- Crossbeam of a garden swing for three children. Everything hangs from its middle.
- The playset's connectors take it by its two ends: 89 mm wide, 83 mm deep, 1,340 mm long.
- A steel mounting plate lies against the underside. Two M10 bolts come up through the beam, 67 mm either side of mid-length, on the centre line.
- Each bolt ends in a flanged nut on the top face. The flange is 38 mm across, and its 12 mm barrel reaches 11 mm down. Three 4 mm wood screws on a 13 mm radius hold it and reach 18 mm into the beam.
- The pull is 3,260 N down in the hardest swing and 3,900 N at proof, shared by the two nuts.
- Outdoors all year, within children's reach when they climb.
- 3,000 a year.

The connectors fix the section and length, so I choose the timber and the holes. Cedar is light and resists rot. It is sawn from planed stock with the grain along its length, drilled in a jig and stained with oil.

Bending is worst at the bolts: 1,630 N × 603 mm over a section 78 mm wide net of the hole gives about 11 MPa, and 13 at proof. Graded cedar outdoors is designed to 7 to 9 MPa, so the piece must be knot-free and load tested.

The bolt holes are 11 mm, right through, so the load bears on the top face and not on threads in wood. From the top each is opened to 12.5 mm, 13 mm deep, which clears the nut's barrel. Pilot holes of 2.6 mm, 20 mm deep, keep the wood screws from splitting the grain. The long edges are rounded to 3 mm for hands.

The model, in CadQuery:

```python
"""Beam."""

import cadquery as cq

BEAM_L, BEAM_H, BEAM_EDGE = 1340, 83, 3
BEAM_W = 89
BOLT_SPACING = 134
BOLT_HOLE = 11
TEE_H = 13
TEE_DRILL = 12.5
TEE_SCREWS = 3
TEE_SCREW_R = 13
WOOD_SCREW_L = 20
WOOD_PILOT = 2.6

beam = (
    cq.Workplane("XY")
    .box(BEAM_L, BEAM_W, BEAM_H)
    .edges("|X")
    .fillet(BEAM_EDGE)
    .copyWorkplane(cq.Workplane("XY", origin=(0, 0, BEAM_H / 2)))
    .rarray(BOLT_SPACING, 1, 2, 1)
    .cboreHole(BOLT_HOLE, TEE_DRILL, TEE_H)
)

for x in (-BOLT_SPACING / 2, BOLT_SPACING / 2):
    beam = (
        beam.copyWorkplane(cq.Workplane("XY", origin=(x, 0, BEAM_H / 2)))
        .polarArray(TEE_SCREW_R, 0, 360, TEE_SCREWS)
        .hole(WOOD_PILOT, WOOD_SCREW_L)
    )

result = beam
```
